A cabinet door of thin sheet must stay flat enough to keep its foam seal pressed between two locks. Two upright bars inside the door, joined by two cross bars, see to that; this is the upright.

Datum: the door's inner face, at the level of its middle.

- Locks hold the door at levels ±200 mm.
- The seal pushes on the door's side with 0.2 N/mm and wind suction adds 0.26 N/mm. Between the locks the bar may bow 1.5 mm at most, without help from the door's sheet.
- Cross bars, 20 mm wide, butt against its flank with centrelines at ±235 mm and are welded to it.
- Width free for it: 62 mm, between a filter and the lock nuts. Height free: ±274 mm, inside the seal.
- It is welded to the door's sheet and painted with it.
- 3,000 a year.

Bow between the locks is the test, so the bar needs depth for little weight. I use a channel of 1.2 mm DC01, 20 mm wide and 12 mm deep, whose two edges stand on the door's sheet. Once stitch welded, it and the sheet form a box.

Taken alone, the channel has a second moment of about 700 mm⁴. Under 0.46 N/mm over 400 mm it bows about 1.0 mm, inside the 1.5 mm allowed, and its stress is near 110 MPa.

The length is 490 mm, which brings its ends level with the outer edges of the cross bars. All four then weld into a closed frame that also resists twist.

It is laser cut and bent twice on a press brake. Being wider than it is deep, the channel leaves room for the punch at the second bend. It has no holes.

The model, in CadQuery:

```python
"""Upright stiffener. Origin on the middle of the web's outer face, 12 mm off the door's sheet; z points to the sheet, y along the bar."""

import cadquery as cq

T = 1.2  # skins, bent to an inside radius of one thickness
FRAME_H = 490
STIFFENER_W = 20
STIFFENER_H = 12

length = FRAME_H

inside = (
    cq.Workplane("XY", origin=(0, 0, T))
    .box(STIFFENER_W - 2 * T, length, STIFFENER_H - T, centered=(True, True, False))
    .edges("|Y and <Z")
    .fillet(T)
)

bar = (
    cq.Workplane("XY")
    .box(STIFFENER_W, length, STIFFENER_H, centered=(True, True, False))
    .edges("|Y and <Z")
    .fillet(2 * T)
    .cut(inside)
)

result = bar
```
